- Earths a sheet-steel case to the metal bay it slides into, by bridging the gap between them.
- Gap: 1.0 mm nominal; it can close to 0.7.
- Seat: a web 6.8 mm wide between two parallel slots, each 15 x 1.6, in 1.0 mm sheet. The case slides across the slots, in both directions.
- The bay wall may be uneven, so contact at several points is wanted.
- It must go on from outside by hand or with a simple tool, and stay on through repeated swaps.
- Dry indoor air; 250,000 a year.

To touch across 1.0 mm and still survive 0.7, the clip has to be high and very soft. I use 301 spring stainless, 0.05 mm thick, which needs no plating, and stamp it in a progressive die.

The section is a low roof, 1.6 mm high at the ridge and falling to 0.7 at the eaves. It slopes both ways along the slide, so the bay's edge rides up it going in and coming out. The eaves curl under into two feet that stand on the case's outer face beside the slots.

From the feet, two legs go down through the slots, 6.8 apart inside, and grip the web. Their ends turn in by about 0.5 mm beneath it, with 0.2 mm to spare under the sheet, so the clip snaps on and needs no fastener.

At 14.4 mm it fits the slots with 0.3 at each end. Two 0.4 mm slits divide it into three fingers that touch separately; one leg stays whole below and joins them.

The model, in CadQuery:

```python
"""Ground clip. Its roof curls into two feet that stand on z = 0, the case's outer face; its legs grip the web between two slots and hook under it."""

from math import cos, tan
import cadquery as cq

T = 1.0  # the case's sheet
CLIP_SPAN = 8.4
CLIP_W = 14.4
CLIP_H = 1.6
CLIP_T = 0.05
CLIP_R = 0.3
CLIP_SLIT = 0.4
SLOT_W = 1.6
CLIP_LEG, CLIP_HOOK, CLIP_UNDER, CLIP_EAVES = (CLIP_SPAN - SLOT_W + CLIP_T) / 2, 0.55, T + 0.2, (5.8, 0.7)  # feet, legs and hooks


def bent(plane, *corners, t, r):
    """The section of a bent strip, from the corners of its middle line; r is the inside radius."""
    points = [cq.Vector(*corner) for corner in corners]
    middle = r + t / 2

    def aside(point, direction):
        """The points on the strip's two faces beside a point of its middle line."""
        normal = cq.Vector(0, 0, 1).cross(direction.normalized()) * (t / 2)
        return point + normal, point - normal

    bends = []
    for before, knee, after in zip(points, points[1:], points[2:]):
        into, out = (knee - before).normalized(), (after - knee).normalized()
        half_angle = into.getAngle(out) / 2
        lead = middle * tan(half_angle)
        crown = knee + (out - into).normalized() * (middle / cos(half_angle) - middle)
        bends.append((aside(knee - into * lead, into), aside(crown, into + out), aside(knee + out * lead, out)))

    first = aside(points[0], points[1] - points[0])
    last = aside(points[-1], points[-1] - points[-2])
    section = cq.Workplane(plane).moveTo(first[0].x, first[0].y)
    for a, m, b in bends:
        section = section.lineTo(a[0].x, a[0].y).threePointArc((m[0].x, m[0].y), (b[0].x, b[0].y))
    section = section.lineTo(last[0].x, last[0].y).lineTo(last[1].x, last[1].y)
    for a, m, b in reversed(bends):
        section = section.lineTo(b[1].x, b[1].y).threePointArc((m[1].x, m[1].y), (a[1].x, a[1].y))
    return section.lineTo(first[1].x, first[1].y).close()


under, t = -CLIP_UNDER - CLIP_T / 2, CLIP_T
half = [(CLIP_LEG - CLIP_HOOK, under), (CLIP_LEG, under), (CLIP_LEG, t / 2), (CLIP_EAVES[0], t / 2), CLIP_EAVES]
side = cq.Plane(origin=(-CLIP_W / 2, 0, 0), xDir=(0, 1, 0), normal=(1, 0, 0))
clip = bent(side, *half, (0, CLIP_H - t / 2), *[(-y, z) for y, z in half[::-1]], t=t, r=CLIP_R).extrude(CLIP_W)

for x in (-CLIP_W / 6 - 2 * CLIP_SLIT / 3, CLIP_W / 6 - CLIP_SLIT / 3):  # three fingers on one back
    slit = (
        cq.Workplane("YZ", origin=(x, 0, 0))
        .polyline([
            (-CLIP_SPAN, -0.4),
            (0, -0.4),
            (0, -2 * T),
            (CLIP_SPAN, -2 * T),
            (CLIP_SPAN, CLIP_H),
            (-CLIP_SPAN, CLIP_H),
        ])
        .close()
        .extrude(CLIP_SLIT)
    )
    clip = clip.cut(slit)

result = clip
```
